Live wheel axles run under the deck of a robot carriage. This part hangs from the deck and holds one axle bearing; 48 are needed a year.

Datum: the axle's centre.

- Bearing: 8 × 16 × 5 mm, inner ring 10.6 mm outside, pressed in from one side.
- Deck: underside 53 mm above the axle, 4 mm thick. It has a hole for an M4 screw from above, 4.5 mm to one side of the axle. On the other side is a slot 8.2 mm wide (along the axle), from 3.9 to 9.1 mm out.
- Loads: 180 N upward from a wheel, 200 N of belt pull level and across the axle, and 135 N along it when the carriage skids round.
- The part must not turn on its single screw.
- Low mass matters, because of the number.

Forty-eight flat pieces suit laser cutting, here from 8 mm 6061-T6, which fills the deck's slot. Only the bearing seat is bored and the foot tapped.

The strip is 22 mm wide, with a round end that leaves 3 mm of metal about the bearing. The seat is 5 mm deep; behind it a 14 mm hole leaves a shoulder for the outer ring and clears the inner one. A tenon 5 mm wide and 3 mm high enters the slot and stops the hanger turning, while an M4 thread, 10 mm deep, takes the screw.

A 24 × 10 mm slot in the shank saves 4.7 g, or 0.23 kg over the set. The two legs beside it are 6 mm wide. Under 200 N they see about 26 MPa: 11 from bending of the whole shank and 15 from their own. The 135 N along the axle bends them the thin way, to about 35 MPa.

The part in build123d (millimetres):

```python
"""Hanger. The origin is on the axle, in the face behind the bearing; y points up to the deck, and z along the axle."""

import math
from build123d import *

c = -0.3
seat_grip = 0.015  # bearing seats are N7
pitches = {2: 0.4, 3: 0.5, 4: 0.7, 5: 0.8, 6: 1}
axle_bearing = (8, 16, 5, 10.6)  # 688
deck_z = 103
tenon_h = 3
wheel_d = 100
axle_z = wheel_d / 2
hanger_w = 22
hanger_t = 8
hanger_screw, hanger_tenon = -4.5, (4, 9)
hanger_h = deck_z - axle_z
hanger_slot, hanger_slot_y = (24, 10), 26
Y = Vector(0, 1, 0)
Z = Vector(0, 0, 1)
BASE = (Align.CENTER, Align.CENTER, Align.MIN)


def frame(origin, z=Z, x=None):
    return Location(Plane(origin=origin, x_dir=x, z_dir=z))


def corner(before, at, after, radius):
    """Start, middle and end of the arc that rounds a corner; a chamfer has no middle."""
    back, on = (before - at).normalized(), (after - at).normalized()
    if radius < 0:
        return at - back * radius, None, at - on * radius
    half = math.radians(back.get_angle(on)) / 2
    reach = radius / math.tan(half)
    return at + back * reach, at + (back + on).normalized() * (radius / math.sin(half) - radius), at + on * reach


def outline(corners):
    """A sketch through (x, y) or (x, y, corner radius)."""
    points = [Vector(p[0], p[1]) for p in corners]
    turns = [
        corner(points[k - 1], at, points[(k + 1) % len(points)], p[2]) if len(p) > 2 else (at, None, at)
        for k, (p, at) in enumerate(zip(corners, points))
    ]
    with BuildSketch() as sketch:
        with BuildLine():
            for (start, middle, end), following in zip(turns, turns[1:] + turns[:1]):
                if middle is not None:
                    ThreePointArc(start, middle, end)
                elif (end - start).length > 1e-6:
                    Line(start, end)
                if (following[0] - end).length > 1e-6:
                    Line(end, following[0])
        make_face()
    return sketch.sketch


def holes(points, along, d, depth, **more):
    return dict(points=[Vector(p) for p in points], along=Vector(along), d=d, depth=depth, **more)


def tapped(points, along, size, depth, blind=True):
    run_out = 3 * pitches[size] if blind else 0
    return holes(points, along, size - pitches[size], depth + run_out, tap=size, tap_depth=depth, blind=blind)


def drill(groups):
    """Cuts groups of holes into the part that is being built; a blind hole ends in the drill's point."""
    for hole in groups:
        radius, depth = hole.get("ream", hole["d"]) / 2, hole["depth"]
        with Locations(*[frame(p, hole["along"]) for p in hole["points"]]):
            Cylinder(radius, depth, align=BASE, mode=Mode.SUBTRACT)
            if "tap" in hole:
                Cylinder(hole["tap"] / 2, hole["tap_depth"], align=BASE, mode=Mode.SUBTRACT)
            if "countersink" in hole:
                Cone(hole["countersink"] / 2, 0, hole["countersink"] / 2, align=BASE, mode=Mode.SUBTRACT)
            if hole.get("blind"):
                with Locations((0, 0, depth)):
                    Cone(hole["d"] / 2, 0, 0.3 * hole["d"], align=BASE, mode=Mode.SUBTRACT)


hanger_holes = [tapped([(hanger_screw, hanger_h, hanger_t / 2)], -Y, 4, 10)]
hanger_bore, hanger_floor = 14, hanger_t - axle_bearing[2]


def bearing_seat(bearing, bore, thickness, floor):
    """Half section of a shouldered seat that opens at z = thickness."""
    r = (bearing[1] - seat_grip) / 2
    return [(0, 0), (bore / 2, 0), (bore / 2, floor), (r, floor), (r, thickness + c), (r - c, thickness), (0, thickness)]


half = hanger_w / 2
with BuildPart() as part:
    with BuildSketch():
        add(outline([(-half, -half, half), (half, -half, half), (half, hanger_h), (-half, hanger_h)]))
        with Locations((sum(hanger_tenon) / 2, hanger_h)):
            Rectangle(hanger_tenon[1] - hanger_tenon[0], 2 * tenon_h)
        with Locations((0, hanger_slot_y)):
            SlotOverall(*hanger_slot, rotation=90, mode=Mode.SUBTRACT)
    extrude(amount=hanger_t)
    with BuildSketch(Plane.XZ):
        add(outline(bearing_seat(axle_bearing, hanger_bore, hanger_t, hanger_floor)))
    revolve(axis=Axis.Z, mode=Mode.SUBTRACT)
    drill(hanger_holes)

result = part.part
```
